Design the rear cap of an 8 kN screw actuator. All of its push and pull passes through this cap, which also covers the drive electronics.

Measure rearward from the barrel's end face. A bearing bracket of 56.42 mm stands out to 2.03 mm and must be clamped forward. On it lies a 48 mm round board, its rear face at 3.9 mm, with parts up to 14 mm. A load cell screws in from behind on a shim 16 mm across, and its M10 stud reaches 11 mm past that. Its three spring contacts reach 22.1 mm past the shim's front face and must meet rings on the board, within 0.25 mm of centre. The barrel has four M4 threads, 8 mm deep, at 45° on a 64 mm circle.

A 12-way plug, about 22 mm wide, pulls out sideways; a finger must reach its latch. Dry indoor use, 120 pieces a year.

The contacts fix the cap's length: 3.9 + 22.1 puts its rear face 26 mm behind the barrel. With 15 mm needed for the board, 11 mm remain for the end wall, which is the stud's whole thread. At 8 kN such a thread in aluminium sees roughly 50 MPa in shear, so I choose 7075, turned, then milled and anodised.

The wall tapers outside from 11 mm at the stud to 4.7 mm where it meets the side wall, since its bending falls off outward. The rear face is 23.8 mm across, enough for the shim.

A recess of 56.5 mm fits over the bracket, so cap and board share one centre and the contacts stay on their rings. Its ledge, 2 mm deep, meets the bracket 0.03 mm before the flange meets the barrel, and so clamps it. Four lugs on a 5 mm flange take M4 screws, at 2 kN each in a full pull; the body is scalloped for their heads.

A 25 mm opening in the side lets the plug out, and a 14 mm slot through the rear edge admits a finger to the latch.

CAD program (build123d, mm):

```python
"""Leg tail cap. Clamps the bearing bracket, houses the drive board and takes the load cell's stud.

Cap and board are both centred on the bracket, so the cell's contacts land within 0.25 of the middle of their 0.7 rings."""

import math
from dataclasses import dataclass
from build123d import *

CLEAR = {2: 2.4, 2.5: 2.9, 3: 3.4, 4: 4.5, 5: 5.5, 6: 6.6, 8: 9}
CAP_HEAD = {2: (3.8, 1.5), 2.5: (4.5, 2), 3: (5.5, 2.5), 4: (7, 3), 5: (8.5, 4), 6: (10, 5), 8: (13, 6)}  # ISO 4762: head, key
TERMINAL_D = 1


@dataclass(frozen=True)
class Linear:
    """An inverted roller screw actuator. z runs from the bearing bracket's rear face toward the rod."""

    name: str
    outside: float
    screw: tuple  # diameter, lead
    stroke: float
    rollers: float  # their length
    nut: tuple  # outside, bore
    rod: tuple  # a rounded square: across its flats, corner radius; its thread
    main: tuple  # four-point bearing: outside, width
    bearing: str
    stator: tuple  # outside, bore, stack
    bolt: float
    guide: float  # its length
    stud: float  # the load cell's thread
    eye: tuple  # pin, ball, outside, width
    tail: float  # from the rear pin to the rear cap
    rod_end: float  # from the front pin to the rod's shoulder
    board: tuple  # piece, diameter, screw circle, circle of the motor's terminals
    force: tuple  # rated and peak N, mm a second
    grams: tuple  # nut, rod, stator, rotor, bearing ring, rod end
    brake: tuple = ()  # N m and grams

    @property
    def stator_start(self):
        return 15 + BRAKE_LENGTH * bool(self.brake)

    @property
    def lead_d(self):
        return 1.6 if self.board is ACTUATOR_BOARD else TERMINAL_D

    @property
    def nut_end(self):
        return NUT_START + self.stroke + self.rollers + 6

    @property
    def main_end(self):
        return self.nut_end - 8

    @property
    def length(self):
        return self.main_end + 2

    @property
    def nose(self):
        return self.nut_end + 1 + self.guide + WIPER

    @property
    def tail_wall(self):
        return self.stud + 1

    @property
    def back(self):
        return -BOARD_ROOM - self.tail_wall

    @property
    def lugs(self):
        return ring(self.outside + self.bolt, 4, 45)


NUT_START = 10
BOARD_ROOM = 13
BRAKE_LENGTH = 16
WIPER = 1.5
BARREL_START = 2  # the bearing bracket stands so far out of the barrel, as the spigot that centres the tail cap
ACTUATOR_BOARD, WRIST_BOARD = ("Actuator board", 48, 41, 42), ("Wrist board", 37, 31, 29)
LEG = Linear("Leg", 60, (15, 5), 92, 28, (30, 25), (13, 2.1, 12), (47, 9), "6801", (55, 37, 80), 4, 10, 10,
             (12, 22, 30, 11), 25, 31, ACTUATOR_BOARD, (3000, 8000, 300), (220, 300, 630, 162, 24, 40), (6, 140))
LIMB = Linear("Limb", 54, (13.5, 4.5), 88, 26, (25, 21), (11, 2.1, 10), (42, 9), "6801", (49, 32, 66), 3, 10, 8,
              (10, 21, 27, 9), 26, 29, ACTUATOR_BOARD, (1600, 4000, 300), (145, 208, 430, 115, 21, 27), (3.6, 115))
WRIST = Linear("Wrist", 42, (5, 1.8), 42, 12, (12, 8.4), (5, 1.1, 4), (24, 6), "688", (36, 19, 24), 2.5, 5, 6,
               (5, 14, 18, 4.4), 26.5, 20, WRIST_BOARD, (400, 600, 220), (28, 17, 110, 22, 5, 7))
BRACKET_D = {LEG: 56.5, LIMB: 50.5, WRIST: 39}
Z = Vector(0, 0, 1)
CUT, KEEP = Mode.SUBTRACT, Mode.INTERSECT
FAR = 600


def polar(d, angle):
    return d / 2 * math.cos(math.radians(angle)), d / 2 * math.sin(math.radians(angle))


def ring(d, count, first=0):
    return [polar(d, first + 360 * k / count) for k in range(count)]


def across(axis, w):
    return Plane.YZ.offset(w) if axis.X else Plane.XZ.offset(-w) if axis.Y else Plane.XY.offset(w)


def joined(arcs):
    """A face from arcs (start, middle, end) and sharp corners, with lines between them."""
    edges = []
    for arc, following in zip(arcs, arcs[1:] + arcs[:1]):
        if len(arc) == 3:
            edges.append(Edge.make_three_point_arc(*arc))
        if (following[0] - arc[-1]).length > 1e-6:
            edges.append(Edge.make_line(arc[-1], following[0]))
    return Face(Wire(edges))


def outline(points):
    """A polygon through (u, v), or (u, v, radius) for a rounded corner."""
    arcs = []
    for before, here, after in zip(points[-1:] + points[:-1], points, points[1:] + points[:1]):
        p, r = Vector(here[:2]), sum(here[2:])
        a, b = (Vector(before[:2]) - p).normalized(), (Vector(after[:2]) - p).normalized()
        half = math.acos(max(a.dot(b), -1)) / 2
        leg = r / math.tan(half)
        arcs.append([p + a * leg, p + (a + b).normalized() * (r / math.sin(half) - r), p + b * leg] if r else [p])
    return joined(arcs)


def belt(wheels):
    """The outline of a belt laid anticlockwise round circles (u, v, radius); a negative radius is a hollow."""
    normals = [math.atan2(b[1] - a[1], b[0] - a[0]) - math.acos(round((a[2] - b[2]) / math.dist(a[:2], b[:2]), 9))
               for a, b in zip(wheels, wheels[1:] + wheels[:1])]
    arcs = []
    for (u, v, r), start, end in zip(wheels, normals[-1:] + normals[:-1], normals):
        sweep = (end - start) % math.tau - (math.tau if r < 0 else 0)
        turns = (start, start + sweep / 2, start + sweep) if r else (0,)
        arcs.append([Vector(u + r * math.cos(t), v + r * math.sin(t)) for t in turns])
    return joined(arcs)


def rect(u0, u1, v0, v1, r=0):
    return outline([(u0, v0, r), (u1, v0, r), (u1, v1, r), (u0, v1, r)])


def pad(width, height, at=(0, 0), r=0):
    return rect(at[0] - width / 2, at[0] + width / 2, at[1] - height / 2, at[1] + height / 2, r)


def disc(d, at=(0, 0)):
    return Face(Wire.make_circle(d / 2, Plane((*at[:2], 0))))


def slab(axis, sketch, start, end, mode=Mode.ADD):
    """Extrudes one sketch or several along an axis, from start to end."""
    faces = [across(axis, start) * face for face in (sketch if isinstance(sketch, list) else [sketch])]
    return extrude(faces, abs(end - start), dir=axis * math.copysign(1, end - start), mode=mode)


def chamfered(profile):
    """The corners (diameter, z) of a turned profile whose points may carry a chamfer as a third number."""
    points = []
    for before, here, after in zip(profile[-1:] + profile[:-1], profile, profile[1:] + profile[:1]):
        for other in (before, after) if here[2:] else (before,):
            share = sum(here[2:]) / math.hypot((other[0] - here[0]) / 2, other[1] - here[1])
            points.append((here[0] + (other[0] - here[0]) * share, here[1] + (other[1] - here[1]) * share))
    return points


def turned(profile, mode=Mode.ADD):
    """Revolves a profile of (diameter, z) about z."""
    return revolve(Plane.XZ * outline([(d / 2, z) for d, z in chamfered(profile)]), Axis.Z, mode=mode)


def drill(axis, d, spots, start=-FAR, end=FAR):
    slab(axis, [disc(d, at) for at in spots], start, end, CUT)


def lugged(a):
    """The outline of the caps and of the housing's ends: a circle with four blended screw lugs."""
    r, lug, blend, reach = a.outside / 2, a.bolt + 0.2, 5, (a.outside + a.bolt) / 2
    spread = math.degrees(math.acos(((r + blend) ** 2 + reach**2 - (lug + blend) ** 2) / (2 * reach * (r + blend))))
    wheels = []
    for angle in range(45, 360, 90):
        wheels += [(*polar(2 * (r + blend), angle - spread), -blend), (*polar(2 * reach, angle), lug),
                   (*polar(2 * (r + blend), angle + spread), -blend), (0, 0, r)]
    return belt(wheels)


CAP_FLANGE = 5
TAIL_SCREW_SEAT = BARREL_START - CAP_FLANGE


def tail_cap_profile(a, flange):
    room, body = a.board[1] + 0.6, a.outside - 0.6
    return [(a.stud, a.back), (0.4 * body, a.back), (body, -BOARD_ROOM - 2), (body, TAIL_SCREW_SEAT), (flange, TAIL_SCREW_SEAT),
            (flange, BARREL_START), (BRACKET_D[a], BARREL_START, 0.3), (BRACKET_D[a], 0), (room, 0), (room, -BOARD_ROOM),
            (a.stud, -BOARD_ROOM)]


a = LEG

with BuildPart() as cap:
    turned(tail_cap_profile(a, 2 * a.outside))
    slab(Z, lugged(a), a.back, BARREL_START, KEEP)
    drill(Z, CLEAR[a.bolt], a.lugs)
    drill(Z, CAP_HEAD[a.bolt][0] + 0.7, a.lugs, a.back, TAIL_SCREW_SEAT)
    slab(Z, pad(14 if a is WRIST else 25, a.outside, (0, a.outside / 2)), -BOARD_ROOM, BARREL_START, CUT)
    slab(Z, rect(-7, 7, a.board[1] / 2 - 6, FAR, 5), a.back, BARREL_START, CUT)  # room for a finger on the plug

result = cap.part
```
